The rotating top of a drone's outrunner motor joins magnet yoke, shaft and propeller. Heights are from the top face of the upper bearing.

- The bearing's inner ring is 5.6 mm outside, its outer ring 9 mm. The cap may touch only the inner ring.
- The ground shaft, 3.99 mm, runs through and ends at +12, where it pilots the propeller.
- The steel yoke is 38.6 mm inside and 42 mm outside, with its top at +2.5. It must run true.
- The coils reach +0.2 out to a radius of 16.5 mm, and need cooling air.
- The propeller sits at +8. Two M3 screws, 6 mm either side of the axis, reach 5 mm below that face.

The cap turns at up to 7,000 rpm, with 21 N of lift and 0.42 N m of torque. It is balanced later with the yoke. Quantity: 1,800 a year.

Yoke and shaft must share one axis at 7,000 rpm, so I turn the yoke's spigot and the shaft's bore in one chucking, from 6061-T6 bar. Vents and threads follow on the mill.

The bore is 3.96 mm for the 3.99 mm shaft. This press fit, 8 mm long, passes the 21 N of lift to the shaft. The torque goes from yoke to propeller through the cap itself.

A boss 5.6 mm across touches the bearing's inner ring. The rest of the underside stands 1 mm higher, clear of the outer ring and 0.8 mm above the coils. The spigot is 38.57 mm across, which leaves 0.03 mm for the yoke's bond, and a shoulder stops the yoke at +2.5.

Six curved vents, 5 mm wide, lie over the coils. The spokes between them are about 4.2 mm wide and 5 mm thick. A 21 mm neck carries the propeller, with two M3 threads that give the screws 5 mm of grip.

The part in CadQuery (millimetres):

```python
"""Motor cap. Heights are from the motor's mounting face; the top face of the upper bearing is at 17."""

import math
import cadquery as cq

EDGE = 0.3                                      # lead-in chamfer
PRESS, BOND = 0.03, 0.03                        # interference of a press fit, play of a bonded seat
BEARING_BORE = 4
RACE_D = 5.6
SHAFT_D = BEARING_BORE - 0.01
BELL, BORE, YOKE_TOP = 42, 38.6, 19.5
CAP, CROWN, NECK = (18, 23), 3, (21, 25)
TOP = 17
VENTS, VENT_R, VENT_SPAN, VENT_W = 6, 14.2, 22, 5
PROP_SCREWS = 12

PROP_HOLES = [(s * PROP_SCREWS / 2, 0) for s in (-1, 1)]


def cap_profile():
    """From the boss that bears on the upper bearing, over the spigot for the yoke, to the top."""
    r, spigot, (under, top) = BELL / 2, (BORE - BOND) / 2, CAP
    neck = [(NECK[0] / 2, top), (NECK[0] / 2, NECK[1])]
    return [(RACE_D / 2, TOP), (RACE_D / 2, under), (spigot - EDGE, under), (spigot, under + EDGE), (spigot, YOKE_TOP), (r, YOKE_TOP),
            (r, top - CROWN), (r - CROWN, top), *neck]


def polar(r, angle):
    a = math.radians(angle)
    return cq.Vector(r * math.cos(a), r * math.sin(a))


def arc_slot(r, span, width, height):
    """A slot with round ends along an arc about Z, centred on +X."""
    a, w = span / 2, width / 2
    start_tip = polar(r, -a) + polar(w, -a - 90)
    end_tip = polar(r, a) + polar(w, a + 90)
    return (
        cq.Workplane("XY")
        .moveTo(*polar(r - w, -a).toTuple()[:2])
        .threePointArc(polar(r - w, 0).toTuple()[:2], polar(r - w, a).toTuple()[:2])
        .threePointArc(end_tip.toTuple()[:2], polar(r + w, a).toTuple()[:2])
        .threePointArc(polar(r + w, 0).toTuple()[:2], polar(r + w, -a).toTuple()[:2])
        .threePointArc(start_tip.toTuple()[:2], polar(r - w, -a).toTuple()[:2])
        .close()
        .extrude(height)
    )


CAP_BORE = SHAFT_D - PRESS

profile = cap_profile()
cap = (
    cq.Workplane("XZ")
    .polyline([*profile, (CAP_BORE / 2, profile[-1][1]), (CAP_BORE / 2, TOP)])
    .close()
    .revolve(360, (0, 0, 0), (0, 1, 0))
)

vent = arc_slot(VENT_R, VENT_SPAN, VENT_W, NECK[1])
for k in range(VENTS):
    cap = cap.cut(vent.rotate((0, 0, 0), (0, 0, 1), 360 / VENTS * k))

result = cap.faces(">Z").workplane(origin=(0, 0, NECK[1])).pushPoints(PROP_HOLES).hole(3)
```
